- The end stop of an air bellows on a glove's fingertip: it turns the bellows' push into a bending moment on the finger.
- Datum: the cloth under the middle of the last bellows clip; forward is toward the fingertip.
- Bellows: its axis is 12 mm above the cloth. It ends in a flat fold, 15 mm in diameter, from 3.65 to 6.85 mm ahead. It pushes forward with 13 N.
- Clip: 7 mm long and snapped on from above. Its legs are 11.2 mm apart inside, with hooks 1.2 mm high and 9.6 mm apart. Seats between the legs, 2.7 mm above the cloth, come to rest on the cap. Suction pulls it backward with 7 N.
- Cloth: at least 21 mm wide, and ends 15 mm ahead, where its corners are rounded at 8.5 mm. A 9 × 0.3 mm tape lies on it.
- Every stroke loads it both ways, 300 times a day.
- Five per glove: 150,000 a year.

Push and pull arrive at different places, so each has its own stop. An upright plate, 16 mm wide and 20 mm high, stands about 0.2 mm ahead of the end fold at its axis, and covers all of it. It is 2.4 mm thick at its foot, where 13 N × 9.4 mm gives about 8 MPa in the plain section. A 1 mm fillet on the loaded side eases the corner.

The pull comes through the clip's legs. The cheeks behind them are 2 mm thick, while those in front, which only locate the clip, are 1 mm.

A tongue 11 mm wide and 2 mm thick runs forward to 14.5 mm, just short of the cloth's end, and presses the moment onto the fingertip. Holes near both ends let thread hold the cap down.

It is moulded in ABS and parts at the ledges under which the clip hooks, so no slide is needed.

The part in FreeCAD (millimetres):

```python
"""Tip cap. The foot of the last clip, with a plate for the bellows to push on and a tongue that passes the moment on to the fingertip."""

import math

import FreeCAD as App
import Part
from FreeCAD import Vector

STAY_THICK = 0.3
RISE = 12
FLANGE_THICK = 3.2
END_GAP = 0.15
CLIP_LONG = 7
FOOT_WIDE, FOOT_HIGH, HOOK, HOOK_HIGH, CHEEK, SNAP_PLAY = 11, 2.6, 0.8, 1.2, 1, 0.1
STITCH_HOLE, STITCH_PITCH = 1.6, 4.8  # for a button sewer
CAP_WIDE, CAP_PLATE = 16, 2.4
TONGUE, TONGUE_THICK, CAP_FILLET = 14.5, 2.3, 1
LEDGE, FOOT_END, FLANGE_AT = HOOK_HIGH + SNAP_PLAY, CLIP_LONG / 2 + SNAP_PLAY + CHEEK, CLIP_LONG / 2 + END_GAP
CAP_HEEL = FOOT_END + CHEEK  # a tip cap's rear cheeks are twice as thick, since suction pulls the last clip against them
DRAFT = 1


def outline(wide, rear, front, z, corner):
    """A rectangle across the Y axis, with its front corners rounded if corner isn't 0"""
    x = wide / 2
    if not corner:
        return Part.makePolygon([Vector(-x, rear, z), Vector(x, rear, z), Vector(x, front, z), Vector(-x, front, z), Vector(-x, rear, z)])
    up = Vector(0, 0, 1)
    return Part.Wire([
        Part.makeLine(Vector(-x, front - corner, z), Vector(-x, rear, z)),
        Part.makeLine(Vector(-x, rear, z), Vector(x, rear, z)),
        Part.makeLine(Vector(x, rear, z), Vector(x, front - corner, z)),
        Part.makeCircle(corner, Vector(x - corner, front - corner, z), up, 0, 90),
        Part.makeLine(Vector(x - corner, front, z), Vector(corner - x, front, z)),
        Part.makeCircle(corner, Vector(corner - x, front - corner, z), up, 90, 180),
    ])


def drafted(wide, rear, front, height, taper=DRAFT, corner=0):
    """A block that narrows from the ledge's level, upwards or, with a negative height, downwards"""
    inset = abs(height) * math.tan(math.radians(taper))
    base = outline(wide, rear, front, LEDGE, corner)
    end = outline(wide - 2 * inset, rear + inset, front - inset, LEDGE + height, corner - inset if corner else 0)
    return Part.makeLoft([base, end], True, True)


def edge_at(shape, y, z):
    """The edge whose middle is closest to a point on the plane of symmetry"""
    return min(shape.Edges, key=lambda e: e.CenterOfMass.distanceToPoint(Vector(0, y, z)))


def arched(wide):
    sides = Part.makePolygon([Vector(-wide / 2, 0, RISE), Vector(-wide / 2, 0, 0), Vector(wide / 2, 0, 0), Vector(wide / 2, 0, RISE)])
    arc = Part.Arc(Vector(wide / 2, 0, RISE), Vector(0, 0, RISE + wide / 2), Vector(-wide / 2, 0, RISE)).toShape()
    return Part.Face(Part.Wire(sides.Edges + [arc]))


def foot(rear, front, cheeks):
    """A flat foot that is sewn on like a button, through the stay tape. The hooks slide down its chamfers and catch under its ledges, beside the cheeks"""
    plate = drafted(FOOT_WIDE, rear, front, FOOT_HIGH - LEDGE)
    top_sides = [e for e in plate.Edges if e.CenterOfMass.z > FOOT_HIGH - 0.01 and abs(e.CenterOfMass.x) > FOOT_WIDE / 4]
    plate = plate.makeChamfer(0.6, top_sides)
    parts = [drafted(FOOT_WIDE - 2 * HOOK, rear, front, STAY_THICK - LEDGE)]
    parts += [drafted(FOOT_WIDE + 2 * HOOK, start, end, FOOT_HIGH - LEDGE) for start, end in cheeks]
    return plate.fuse(parts).removeSplitter()


def stitch_holes(*rows):
    return [Part.makeCylinder(STITCH_HOLE / 2, FOOT_HIGH, Vector(x * STITCH_PITCH / 2, y, 0)) for x in (-1, 1) for y in rows]


rear = FLANGE_AT + FLANGE_THICK + SNAP_PLAY
plate = foot(-CAP_HEEL, rear + 1, ((-CAP_HEEL, CHEEK - FOOT_END), (FOOT_END - CHEEK, FOOT_END)))
shape = arched(CAP_WIDE)

wall = drafted(CAP_WIDE, rear, rear + CAP_PLATE, RISE + CAP_WIDE, DRAFT * 0.6)
wall = wall.common(shape.extrude(Vector(0, TONGUE, 0)))
cap = wall.fuse([
    drafted(CAP_WIDE, rear, rear + CAP_PLATE, STAY_THICK - LEDGE),
    drafted(FOOT_WIDE, rear + 1, TONGUE, STAY_THICK - LEDGE, corner=3),
    drafted(FOOT_WIDE, rear + 1, TONGUE, TONGUE_THICK - LEDGE, corner=3),
]).removeSplitter()
cap = cap.makeFillet(0.8, [edge_at(cap, rear + CAP_PLATE, TONGUE_THICK)])
cap = cap.fuse(plate).removeSplitter()
cap = cap.makeFillet(CAP_FILLET, [edge_at(cap, rear, FOOT_HIGH)])
cap = cap.cut(stitch_holes(-STITCH_PITCH / 2, TONGUE - 3))

result = cap
Part.show(result)
```
